- Closes the front of an ROV's electronics pod against 3 bar, at 30 m, and comes out for service.
- Datum: its own wet face, on the pod's axis.
- Tube: 90 mm outside, starting 2 mm behind the datum. Bore 86.2 mm for 6.5 mm, then a taper 2 mm long to 85 mm, which lasts until 18.5 mm from the tube's end.
- Two O-rings of 2 mm cord. Two M3 screws come through the tube's sides, 5.5 mm from the datum. The O-rings must not drag over their holes.
- Two 12 mm conduits, 25 mm either side of the axis, seated 5.5 mm deep, with M10 ends and nuts inside. Each seals in its seat with a 9.5 × 1.5 mm O-ring.
- Two 3 mm dowels, 17.5 mm up, 4.5 mm either side.
- Cable fitting: M10, 12.6 mm to starboard and 13 mm down, with a 10 × 1.5 mm O-ring.
- Pull: 100 N along the axis.
- Fresh and sea water. Number a year: 30.

The cap is turned from acetal rod, then milled from the front, and drilled and tapped from both sides. Acetal does not corrode, and the greased O-rings sit in turned grooves.

The web is 9 mm thick over a 76 mm recess. At 3 bar that gives 1.26 × 0.3 × 38² / 9² = 6.7 MPa away from the holes. It also leaves 3.5 mm behind the conduit seats for the nuts to clamp.

Water pushes the cap inward with about 1,700 N, which the 2 mm flange passes to the tube's end. The screws only hold it against a pull: 50 N each, in threads 7 mm deep that lie in the solid web.

The spigot has two steps. Its front land fills the tube's wider mouth, where the screws are. The O-rings sit further in, on 84.9 mm, so they pass the screw holes without touching them. Their grooves, 81.8 mm at the root, squeeze the cord by 20 per cent.

CAD program (CadQuery, mm):

```python
"""Front cap. Z runs aft along the pod's axis, X to starboard and Y up. The wet face, the brief's datum, is at Z = 54."""

import math
import cadquery as cq

EDGE = 0.3
LEAD_IN = 0.5
POD_FRONT = 54
CONDUIT_Y = 25
CONDUIT_D = 12
CONDUIT_SEAT = 5.5
CONDUIT_LEAD_IN = (0.6, 30)  # width and angle, for the O-ring
CONDUIT_STUD = (10, 7)  # M10 x 1 and its length
CONDUIT_HOLE_D = CONDUIT_STUD[0] + 0.2
SPINE_Z = 15
MOUNT_THICK = 5
DOWEL_Y = 4.5
DOWEL_SEAT = 4.5
DOWEL_HOLES = (2.98, 3.1)  # press fit in the part ahead of the cap, free fit in the cap
POD_D = 90
POD_SEAL_BORE = 85
POD_MOUTH = (86.2, 6.5)  # diameter and depth; the O-rings pass the screw holes untouched
POD_SCREW_AT = 3.5  # from the tube's end
POD_SCREW_THREAD = 7
CAP_FLANGE = 2
CAP_SPIGOT = 17.5
FRONT_RECESS_D = 76
FRONT_WEB = 9
POD_GROOVE = (81.8, 2.7)
POD_GROOVE_AT = (9, 13)  # from the flange
PORT_SEAT = (11.8, 1.15)
PENETRATOR_D = 10  # M10 x 1
PENETRATOR_HOLE_D = PENETRATOR_D + 0.2
PENETRATOR_SEAT = (13.8, PORT_SEAT[1])
TUNNEL_PORT_Z = -13
CAN_D = 25.5
CABLE_D = 3.5
CABLE_ANGLE = 240


def polar(radius, angle):
    return radius * math.cos(math.radians(angle)), radius * math.sin(math.radians(angle))


def turned(*corners):
    """A round piece, from the (diameter, depth) corners of its half section; depth runs aft from the wet face."""
    points = [(d / 2, depth) for d, depth in corners]
    return cq.Workplane("XZ", origin=(0, 0, POD_FRONT)).polyline(points).close().revolve(360, (0, 0), (0, 1))


def conduit_seat():
    """A conduit's stepped hole, on the pod's axis."""
    width, angle = CONDUIT_LEAD_IN
    return turned((0, 0), (CONDUIT_D + 2 * width, 0), (CONDUIT_D, width / math.tan(math.radians(angle))), (CONDUIT_D, CONDUIT_SEAT),
                  (CONDUIT_HOLE_D, CONDUIT_SEAT), (CONDUIT_HOLE_D, FRONT_WEB), (0, FRONT_WEB))


CONDUITS = [(-CONDUIT_Y, 0), (CONDUIT_Y, 0)]
DOWELS = [(side * DOWEL_Y, SPINE_Z + MOUNT_THICK / 2) for side in (-1, 1)]
LEAD_RUN = polar((CAN_D + CABLE_D) / 2, CABLE_ANGLE - 180)  # the cable lies against a round motor, CAN_D across; the second value puts the fitting in line with it
TUNNEL_PORT = (LEAD_RUN[1], TUNNEL_PORT_Z)
POD_SCREW_STATION = POD_FRONT + CAP_FLANGE + POD_SCREW_AT


def closure():
    """The pod closure, with its flange, spigot, O-ring grooves and recess."""
    spigot, (root, width), end = POD_SEAL_BORE - 0.1, POD_GROOVE, CAP_FLANGE + CAP_SPIGOT
    land, step = POD_MOUTH[0] - 0.1, CAP_FLANGE + POD_MOUTH[1] - EDGE
    chamfer = 0.8
    grooves = [(d, CAP_FLANGE + g + w) for g in POD_GROOVE_AT for d, w in ((spigot, 0), (root, 0), (root, width), (spigot, width))]
    return turned((0, 0), (POD_D - 2 * EDGE, 0), (POD_D, EDGE), (POD_D, CAP_FLANGE), (land, CAP_FLANGE), (land, step), (spigot, step + 1), *grooves,
                  (spigot, end - chamfer), (spigot - 2 * chamfer, end), (FRONT_RECESS_D + 2 * LEAD_IN, end), (FRONT_RECESS_D, end - LEAD_IN),
                  (FRONT_RECESS_D, FRONT_WEB), (0, FRONT_WEB))


POD_SCREW_DEPTH = (POD_D - POD_MOUTH[0]) / 2 + POD_SCREW_THREAD

front = cq.Workplane("XY", origin=(0, 0, POD_FRONT))

part = closure()
for x, y in CONDUITS:
    part = part.cut(conduit_seat().translate((x, y, 0)))
part = part.cut(front.pushPoints(DOWELS).circle(DOWEL_HOLES[1] / 2).extrude(DOWEL_SEAT))
part = part.cut(front.pushPoints([TUNNEL_PORT]).circle(PENETRATOR_HOLE_D / 2).extrude(FRONT_WEB))
part = part.cut(front.pushPoints([TUNNEL_PORT]).circle(PENETRATOR_SEAT[0] / 2).extrude(PENETRATOR_SEAT[1]))
for side in (-1, 1):
    wall = cq.Workplane("YZ", origin=(side * POD_D / 2, 0, POD_SCREW_STATION))
    part = part.cut(wall.circle(1.5).extrude(-side * POD_SCREW_DEPTH))

result = part
```
